Design the clamp that holds a switch upright at the side of a robot gripper. The origin is the switch's axis; x points outward from the gripper.
- Switch: M8 × 1 barrel, 7.79 to 7.97 mm over the thread, pushed in from below and set by the user with a small hexagon key. Its thread mustn't be crushed.
- Gripper housing: flat seat at x = −2.5, 11.6 mm high. Behind the switch a pocket 15.6 mm wide reaches x = −5.2. Beside the pocket the seat can be tapped for small screws, 4.9 mm deep.
- Outward limit x = 11, all reached from outside.
- It must hold against cable tugs and vibration, and stay on the gripper when the switch is taken out.
- Coolant mist; keep it light.
- 1,500 a year, cut from stock.

Clamping and fixing are kept apart, so the holder stays put when a switch comes out. Two M2 screws on one side fix it to the housing. A third, on the other side, draws a 1 mm slit shut and closes the 8 mm bore on the barrel.

The slit runs from the bore to one end only. Behind the bore the metal swells into the housing's pocket as an even strap, 5 − 4 = 1 mm thick. The back leg swings on this strap, which spreads the grip round the thread. Because the leg swings, its screw has a wider hole, 2.6 mm against 2.4 mm, and a 5 mm counterbore.

The block is 27 mm wide and 11.5 mm high, and its face lies at x = 6.6, with all heads sunk in. It is milled from 7075-T6 flat bar, reamed, slit and anodised. The strong alloy suits the thin strap and the M2 thread in the leg. The hold on the thinnest barrel is to be tested.

The model, in CadQuery:

```python
"""Sensor holder. Origin in the middle of the switch's bore, +x outward."""

import cadquery as cq

EDGE = 0.3
HOLDER_W, HOLDER_FACE_R, HOLDER_CORNER = 27, 37.6, 0.5
HOLDER_BACK_R, HOLDER_H = 28.5, 11.5
HUMP_R, HUMP_W, HUMP_FILLET, HUMP_ROUND = 26, 4.4, 3.3, 5  # the holder's back swells round the bore as an even, springy strap
SENSOR_R = 31
SENSOR_D = 8
HOLDER_SLIT = 1
HOLDER_SLIT_X = 2
HOLDER_SCREW = 2
HOLDER_SCREW_Y = -10
HOLDER_SCREW_PITCH = 5.4
HOLDER_HOLE = 2.4
HOLDER_HEAD_D = 4.4
HOLDER_HEAD_H = 3
SENSOR_SCREW_Y = 9.5
SENSOR_HEAD_H = 2.6
SENSOR_SCREW_HOLE, SENSOR_HEAD_D = 2.6, 5  # ISO 273 coarse and DIN 974 row 2: this screw swings with the holder's back leg
HOLDER_SCREWS = [(HOLDER_SCREW_Y, side * HOLDER_SCREW_PITCH / 2) for side in (-1, 1)]
HOLDER_PLAN = [(r - SENSOR_R, y) for r, y in (
    (HUMP_R, HUMP_W / 2), (HOLDER_BACK_R, HUMP_W / 2 + HOLDER_BACK_R - HUMP_R),
    (HOLDER_BACK_R, HOLDER_W / 2 - HOLDER_CORNER), (HOLDER_BACK_R + HOLDER_CORNER, HOLDER_W / 2),
    (HOLDER_FACE_R - HOLDER_CORNER, HOLDER_W / 2), (HOLDER_FACE_R, HOLDER_W / 2 - HOLDER_CORNER))]

face = HOLDER_FACE_R - SENSOR_R
hump_x, hump_y = HOLDER_PLAN[1]  # where the hump meets the flat back

holder = (
    cq.Workplane("XY", origin=(0, 0, -HOLDER_H / 2))
    .polyline(HOLDER_PLAN[::-1] + [(x, -y) for x, y in HOLDER_PLAN]).close()
    .moveTo(0, 0).circle(SENSOR_D / 2)
    .extrude(HOLDER_H)
)
holder = (
    holder
    .edges(cq.selectors.BoxSelector((hump_x - 0.5, -hump_y - 0.5, -1), (hump_x + 0.5, hump_y + 0.5, 1)))
    .fillet(HUMP_FILLET)
    .edges("|Z and <X").fillet(HUMP_ROUND)
)

# lead-in at both ends of the bore
holder = holder.edges(cq.selectors.BoxSelector((-1, -1, -HOLDER_H), (1, 1, HOLDER_H))).chamfer(EDGE)

slit = (
    cq.Workplane("XY")
    .box(HOLDER_SLIT, HOLDER_W, HOLDER_H, centered=(True, False, True))
    .translate((HOLDER_SLIT_X, 0, 0))
)
holder = holder.cut(slit)

# screws, from the outside
holder = (
    holder.copyWorkplane(cq.Workplane("YZ", origin=(face, 0, 0)))
    .pushPoints(HOLDER_SCREWS)
    .cboreHole(HOLDER_HOLE, HOLDER_HEAD_D, HOLDER_HEAD_H)
    .pushPoints([(SENSOR_SCREW_Y, 0)])
    .hole(HOLDER_SCREW)
    .pushPoints([(SENSOR_SCREW_Y, 0)])
    .cboreHole(SENSOR_SCREW_HOLE, SENSOR_HEAD_D, SENSOR_HEAD_H, depth=face - HOLDER_SLIT_X)
)

result = holder
```
